- Holds a drive's mains filter board over its power board and insulates one from the other.
- Datum: power board's top face; x from the centre line, y from the drive's lower end.
- Stands at (±65.5, 43.3), (65.5, 115.5), (-4, 180), (-65.5, 180), over bosses for 2.9 mm screws beneath the board.
- Filter board: underside at 37.3; screws at (±55, 45), (55, 119), (30, 172), (-55, 172). Choke at (-24, 136). Terminals at x -38 to -18, y 62 take a 50 N push.
- Copper links, x 15.5 to 29.5, 12 wide, rise at y 73.5, 91, 108.5; an earth strap, 10 wide, at the left edge, y 96.
- Hold a 2.5 x 3 light guide at (37.9, 184.6), and an 18 mm ribbon at (50, 194), screened from the live boards.
- Motor terminals end at y 34.9; screen what lies behind.
- Parts below reach 24 high. Side walls: x ±71.8. Partitions outside x ±44.1, at y 35.4 to 36.7, rise to 33.9.
- Flame retardant; 40,000 a year.

So many holders and screens in one insulating piece call for a moulding, in flame-retardant PC-ABS.

A 2 mm plate lies 31.4 mm above the power board. Five hollow legs carry it. Each screw goes down inside its leg, through a 1.6 mm floor and the board into the boss below, so one screw holds both.

Ribs 5 mm deep run round the plate from leg to leg, and three beams cross it. The earth strap's gap, 14 mm wide, cuts through the left rib between its two legs. One beam passes under the mains terminals at y 62, and two low ribs touch the filter board at y 54 and 74, to bear the screwdriver. A ring of 54 mm supports the board under the choke. How far the plate sags under 50 N is still to be tested.

At the lower end a wall hangs down to 1 mm above the power board, behind the motor terminals. At the upper end a similar screen stands before the ribbon, which slips through a 3 mm mouth into a 19 mm slot. Windows of 18 x 14 mm let the tray down over the links.

The part in CadQuery (millimetres):

```python
"""Filter tray. Here z counts from the drive's back; the power board's top face is z = 90.1."""

import cadquery as cq


def span(middle, size):
    return (middle - size / 2, middle + size / 2)


def grown(ends, by):
    return (ends[0] - by, ends[1] + by)


def mid(ends):
    return (ends[0] + ends[-1]) / 2


def both(ends, about=0):
    """A span and its mirror image."""
    return [ends, (2 * about - ends[1], 2 * about - ends[0])]


DRAFT, DEEP_DRAFT, ROOT_R, EDGE_R = 0.5, 1, 0.8, 0.5
BOARD = 1.6
BOSS, PILOT, BOARD_HOLE = 6, 2.3, 3.2  # for tapping screws 2.9
PRESS = 0.2
PRESS_PLAY = 0.1
CRUSH_RIB = 0.4
WIDTH = 150
TRAY_LEGS = [(-65.5, 43.3), (65.5, 43.3), (65.5, 115.5), (-4, 180), (-65.5, 180)]
SINK_X = -17.5
SINK_TOP = 71.4
SINK_SCREWS = [(x, y) for x in span(SINK_X, 73) for y in (66, 177)]
STRAP_WIDTH = 10
STRAP_Y = 96
STRAP_FOOT_AT = (SINK_SCREWS[0][0], STRAP_Y)
MODULE = (45, 107.5, 17)
PASTE = 0.1
MODULE_Z = SINK_TOP + PASTE
POWER_Z = MODULE_Z + MODULE[2]
POWER_TOP = POWER_Z + BOARD
RIBBON_AT = [(50, 203), (50, 185)]
FILTER_TOP = 129
FILTER_Z = FILTER_TOP - BOARD
FILTER_SCREWS = [(-55, 45), (55, 45), (55, 119), (30, 172), (-55, 172)]
TRAY_X, TRAY_Y, TRAY_Z = (-71, 71), (37.6, 186), (121.5, 123.5)
SCREEN_X, SCREEN_Y, SCREEN_RETURN = span(RIBBON_AT[0][0], 30), (189.4, 191), 4.5
KEEPER, KEEPER_X, KEEPER_Y, KEEPER_MOUTH = 2, span(RIBBON_AT[0][0], 19), (193.5, 194.4), (54, 57)
TRAY_RIB, TRAY_BEAM, TRAY_BEAM_YS, TRAY_BOSS, CHOKE_REST = 1.4, 5, (62, 126, 150), 10, 54
LEG, LEG_WALL, BARRIER, BARRIER_Y, TRAY_RIB_YS = 10.6, 1.6, 87, (35, 36.8), (54, 74)
CHOKE_AT = (-24, 136)
MAINS_LINKS = [(23.5, 73.5 + 17.5 * k) for k in range(3)]
MAINS_LINK_WIDTH = 12
MAINS_LINK_LEG = -7.5
MAINS_WINDOW_X = (-46.3, -11.1)
CHARGE_AT = (37.9, 205.2)
BUS_LAMP_AT = (CHARGE_AT[0], 184.6)
LIGHT_GUIDE = (2.5, 3)
GUIDE_SEAT_Z = 127


def block(xs, ys, start, end, taper=0, radius=0):
    """A block from start to end along Z; its sides draw in by taper degrees on the way, and radius rounds its corners."""
    sketch = cq.Sketch().rect(xs[1] - xs[0], ys[1] - ys[0])
    if radius:
        sketch = sketch.vertices().fillet(radius)
    return (
        cq.Workplane("XY", origin=(mid(xs), mid(ys), start))
        .placeSketch(sketch)
        .extrude(end - start, taper=taper)
    )


def pins(diameter, places, start, end, taper=0):
    """Round pins from start to end along Z, drawn in by taper degrees on the way."""
    return (
        cq.Workplane("XY", origin=(0, 0, start))
        .pushPoints(places)
        .circle(diameter / 2)
        .extrude(end - start, taper=taper)
    )


beam_z, edge = TRAY_Z[0] - TRAY_BEAM, LEG / 2
thickness = TRAY_Z[1] - TRAY_Z[0]
body = block(TRAY_X, TRAY_Y, *TRAY_Z, radius=2)

# A frame of ribs from leg to leg, three beams across it, and a ring under the choke
frame = block(
    grown(TRAY_X, TRAY_RIB - edge), grown(TRAY_Y, TRAY_RIB - edge), TRAY_Z[0], beam_z, DRAFT, 2
).cut(block(grown(TRAY_X, -edge), grown(TRAY_Y, -edge), TRAY_Z[0], beam_z, -DRAFT, 2))
body = body.union(frame)
for y in TRAY_BEAM_YS:
    body = body.union(block(grown(TRAY_X, 0.5 - edge), span(y, TRAY_RIB), TRAY_Z[0], beam_z, DRAFT))
ring = pins(CHOKE_REST, [CHOKE_AT], TRAY_Z[1], FILTER_Z, DRAFT).cut(
    pins(CHOKE_REST - 2 * TRAY_RIB, [CHOKE_AT], TRAY_Z[1], FILTER_Z, -DRAFT)
)
body = body.union(ring).union(pins(BOSS, FILTER_SCREWS, TRAY_Z[1], FILTER_Z, DRAFT))
for y in TRAY_RIB_YS:
    body = body.union(block(MAINS_WINDOW_X, span(y, TRAY_RIB), TRAY_Z[1], FILTER_Z, DRAFT))

# Roots of all that stands on the tray, inside its outline
for face in TRAY_Z:
    roots = cq.selectors.BoxSelector(
        (TRAY_X[0] + 2, TRAY_Y[0] + 2, face - 0.1), (TRAY_X[1] - 2, TRAY_Y[1] - 2, face + 0.1)
    )
    body = body.edges(roots).fillet(EDGE_R)

body = body.union(block(span(0, BARRIER), (BARRIER_Y[0], TRAY_Y[0] + 1), *TRAY_Z))
body = body.union(block(span(0, BARRIER), BARRIER_Y, TRAY_Z[0], POWER_TOP + 1, DRAFT))

# The ribbon's screen, and its keeper: the ribbon is bowed through the mouth, and spreads under two fingers
body = body.union(block(grown(SCREEN_X, 1), (TRAY_Y[1] - 2, KEEPER_Y[1] + KEEPER), *TRAY_Z, radius=1))
body = body.union(block(SCREEN_X, SCREEN_Y, TRAY_Z[0], POWER_TOP + 1, DRAFT))
for xs in both((SCREEN_X[0], SCREEN_X[0] + LEG_WALL), mid(SCREEN_X)):
    body = body.union(
        block(xs, (SCREEN_Y[0], SCREEN_Y[1] + SCREEN_RETURN), TRAY_Z[0], POWER_TOP + 1, DRAFT)
    )

# Inside corners of the barrier, then of the screen: its roots and its two upright corners
body = body.edges(
    cq.selectors.BoxSelector(
        (-1, BARRIER_Y[1] - 0.1, TRAY_Z[0] - 0.1), (1, BARRIER_Y[1] + 0.1, TRAY_Z[0] + 0.1)
    )
).fillet(ROOT_R)
screen_roots = cq.selectors.BoxSelector(
    (SCREEN_X[0] - 0.5, SCREEN_Y[0] - 0.4, TRAY_Z[0] - 0.1),
    (SCREEN_X[1] + 0.5, SCREEN_Y[1] + SCREEN_RETURN + 0.5, TRAY_Z[0] + 0.1),
)
screen_corners = cq.selectors.BoxSelector(
    (SCREEN_X[0] + 1, SCREEN_Y[1] - 0.5, 100), (SCREEN_X[1] - 1, SCREEN_Y[1] + 0.2, 112)
)
body = body.edges(screen_roots).add(body.edges(screen_corners)).fillet(ROOT_R)

body = body.cut(block(KEEPER_X, KEEPER_Y, *TRAY_Z, radius=0.4))
mouth = (
    cq.Workplane("XY", origin=(0, 0, TRAY_Z[0]))
    .polyline(
        [
            *((x, KEEPER_Y[1]) for x in KEEPER_MOUTH),
            *((x, KEEPER_Y[1] + KEEPER) for x in reversed(grown(KEEPER_MOUTH, 1))),
        ]
    )
    .close()
    .extrude(thickness)
)
body = body.cut(mouth)

# Hollow legs
body = (
    body.union(pins(LEG, TRAY_LEGS, TRAY_Z[0], POWER_TOP, DEEP_DRAFT))
    .cut(
        pins(LEG - 2 * LEG_WALL, TRAY_LEGS, TRAY_Z[1], POWER_TOP + LEG_WALL, DEEP_DRAFT)
        .faces("<Z")
        .edges()
        .fillet(0.4)
    )
    .cut(pins(BOARD_HOLE, TRAY_LEGS, POWER_TOP, POWER_TOP + LEG_WALL))
)

# Screw bosses
body = body.union(pins(BOSS, FILTER_SCREWS, TRAY_Z[0], FILTER_Z - TRAY_BOSS, DRAFT)).cut(
    pins(PILOT, FILTER_SCREWS, FILTER_Z, FILTER_Z - TRAY_BOSS + TRAY_RIB, DRAFT)
)

# Openings for the mains links and the strap
links = (
    cq.Workplane("XY", origin=(0, 0, TRAY_Z[0]))
    .pushPoints(MAINS_LINKS)
    .rect(3 - 2 * MAINS_LINK_LEG, MAINS_LINK_WIDTH + 2)
    .extrude(thickness)
    .edges("|Z")
    .fillet(1)
)
strap_gap = block(
    (-WIDTH, STRAP_FOOT_AT[0] + 7), span(STRAP_Y, STRAP_WIDTH + 4), TRAY_Z[1], beam_z, -DRAFT, 2
)
body = body.cut(links).cut(strap_gap)

# The light guide's seat, with six crush ribs
seat = [span(at, size + 2 * LEG_WALL) for at, size in zip(BUS_LAMP_AT, LIGHT_GUIDE)]
hole = [span(at, size + PRESS_PLAY) for at, size in zip(BUS_LAMP_AT, LIGHT_GUIDE)]
across, along = (side - PRESS + 2 * CRUSH_RIB for side in LIGHT_GUIDE)
seat_ribs = (
    cq.Workplane("XY", origin=(*BUS_LAMP_AT, TRAY_Z[0]))
    .pushPoints(
        [
            *[(x, 0) for x in span(0, across)],
            *[(x, y) for x in span(0, 0.6 * LIGHT_GUIDE[0]) for y in span(0, along)],
        ]
    )
    .polygon(4, 2 * CRUSH_RIB)
    .extrude(GUIDE_SEAT_Z - 1 - TRAY_Z[0])
)
body = (
    body.union(block(*seat, TRAY_Z[0], GUIDE_SEAT_Z, DRAFT, 1))
    .cut(block(*hole, TRAY_Z[0], GUIDE_SEAT_Z))
    .union(seat_ribs)
)

result = body
```
